A robot's tool shaft slides through a spline nut, and that nut has to turn in two ball bearings, 30 × 42 × 7 mm. Design the housing that holds them upright on the head's bottom plate.

Heights count from the floor of the plate's seat, which is 56 mm in diameter and 2 deep. Four M4 screws come up through the plate, 24.5 mm from the axis at 45° to its sides, and reach 6.4 mm into the housing. On the nut, a snap ring at height 0 and a shoulder at 36 hold the inner rings between them, so the bearings' outer faces lie there. The nut is 30 mm thick between them.

A belt pulls sideways at height 49.5 with up to 120 N. The tool adds up to 17 N, 217 mm below the datum. Speed is 150 rpm. One per robot, 300 a year.

Both bearing seats must share one axis, and all else is round, so the housing is turned from 6061-T6 bar and only its four threads are made on the mill.

The nut sets the height: 36 mm, with a bearing flush at each end. That puts their centres 29 mm apart, the widest this nut allows. The belt then loads the upper bearing with 120 × (49.5 − 3.5) / 29 = 190 N. The tool's 17 N, 235 mm below the middle, adds up to 130 N there.

The seats are 41.98 mm, a light press for the outer rings. Between them the bore narrows to 39, which gives each ring a shoulder 1.5 mm high and clears the nut by 4.5 mm.

Outside, 55.96 mm slips into the plate's seat. The wall beside the bearing is 7 mm, and the M4 threads, 7.5 deep, lie in its middle. Half-millimetre chamfers lead the bearings and the housing in.

CAD program (CadQuery, mm):

```python
"""Spline housing."""

import math
import cadquery as cq

PITCH = {2.5: 0.45, 3: 0.5, 4: 0.7, 5: 0.8, 6: 1.0}
DRILL_ANGLE, LEAD_IN = 140, 0.5
THREAD_RUN_OUT = 3  # pitches
TIGHT = -0.02
HOUSING_D = 56
HOUSING_H = 36
HOUSING_CIRCLE = 24.5
SPLINE_BEARING = (30, 42, 7)


def turned(profile):
    return cq.Workplane("XZ").polyline(profile).close().revolve(360, (0, 0, 0), (0, 1, 0))


def point_height(d):
    return d / 2 / math.tan(math.radians(DRILL_ANGLE / 2))


def tapped_hole(d, depth):
    core, deep = d - PITCH[d], depth + THREAD_RUN_OUT * PITCH[d]
    return turned([
        (0, 0), (d / 2, 0), (d / 2, depth), (core / 2, depth),
        (core / 2, deep), (0, deep + point_height(core)),
    ])


def housing_bore(bearing, fit, height, shoulder):
    """The inside of a housing with a bearing at each end, from the top down."""
    r, wide = (bearing[1] + fit) / 2, bearing[2]
    return [
        (r + LEAD_IN, height), (r, height - LEAD_IN), (r, height - wide), (shoulder / 2, height - wide),
        (shoulder / 2, wide), (r, wide), (r, LEAD_IN), (r + LEAD_IN, 0),
    ]


def chamfered(d, z0, z1):
    return [(d / 2 - LEAD_IN, z0), (d / 2, z0 + LEAD_IN), (d / 2, z1 - LEAD_IN), (d / 2 - LEAD_IN, z1)]


HOUSING_OUTSIDE = chamfered(HOUSING_D - 0.04, 0, HOUSING_H)
HOUSING_INSIDE = housing_bore(SPLINE_BEARING, TIGHT, HOUSING_H, 39)

fixing_thread = tapped_hole(4, 7.5).val()
fixing_threads = (
    cq.Workplane("XY")
    .polarArray(HOUSING_CIRCLE, 45, 360, 4)
    .eachpoint(lambda loc: fixing_thread.moved(loc))
)

housing = turned(HOUSING_OUTSIDE + HOUSING_INSIDE).cut(fixing_threads)

result = housing
```
